When a tilting laser hood is shut, a tapering gap stays between its side and a leaning wall. This piece closes it and carries a brush seal that presses on the wall.

Sizes in mm: across from the machine's centre, and up along the hood's front from its lower edge.

- The hood's side is 2 mm aluminium sheet, inner face at 490. The piece is welded to it.
- The wall's front flange spans 433 to 471 at 619 up, and 483 to 523 at 120 up. Lower down its inner edge stays near 484.
- From 110 to 508 up, a lip on the flange's inner edge stands 14 forward, through the plane of this piece. The lip's outer face runs from 482 at its foot to 441 at its top, and the piece must stay outside it.
- Brush: self-adhesive, 7 wide.
- A rubber buffer fills the lowest 30. A level closing plate lies at 624 to 626.
- Left and right gaps mirror each other.
- Load: brush pressure only. It must be opaque.
- 24 a year.

A flat strip does the job, since the gap lies in one plane. It is laser cut from 2 mm 5052-H32, the same metal and thickness as the hood's side, so both heat evenly when they are welded.

The outer edge is straight, at 490 mm. The inner edge follows the wall's flange: from 433 mm at the top it runs out to 485 mm at 120 mm up, then straight down. That keeps the brush near the flange's inner edge over the leaning part, and the strip at least 3 mm outside the lip. The strip is 57 mm wide at the top and 5 mm at the bottom, where the brush also reaches the hood's side.

It starts 30 mm up, above the buffer, and ends at 626 mm, level with the top of the closing plate. With no bends and no holes, the same blank turned over fits the other side.

CAD program (CadQuery, mm):

```python
"""Hood jamb."""

import math
import cadquery as cq


def sin(degrees):
    return math.sin(math.radians(degrees))


def cos(degrees):
    return math.cos(math.radians(degrees))


SKIN = 2
TABLE = 900
WALL_H = 605
RAKE = 10
HOOD_W = 980
HOOD_EDGE = (38, 911)
HOOD_SIDE = 88
PILE_W = 7
PILE_H = 6
PILE_PRESS = 1
SILL_X = 433
SILL_Z = TABLE + WALL_H + PILE_H - PILE_PRESS
JAMB_KNEE = 120
BUFFER_TOP = 30


def up_to(z, inward=HOOD_SIDE):
    """How far up the face that height is reached, so far inward of it."""
    return (z - HOOD_EDGE[1] + inward * sin(RAKE)) / cos(RAKE)


JAMB_X = HOOD_W / 2 + SKIN - PILE_W


def make_hood_jamb():
    """Inside the hood's side, over the leaning wall's front flange and outside its lip."""
    top = up_to(SILL_Z + SKIN)
    return (
        cq.Workplane("XY")
        .polyline([
            (JAMB_X, BUFFER_TOP),
            (HOOD_W / 2, BUFFER_TOP),
            (HOOD_W / 2, top),
            (SILL_X, top),
            (JAMB_X, JAMB_KNEE),
        ])
        .close()
        .extrude(SKIN / 2, both=True)
    )


result = make_hood_jamb()
```
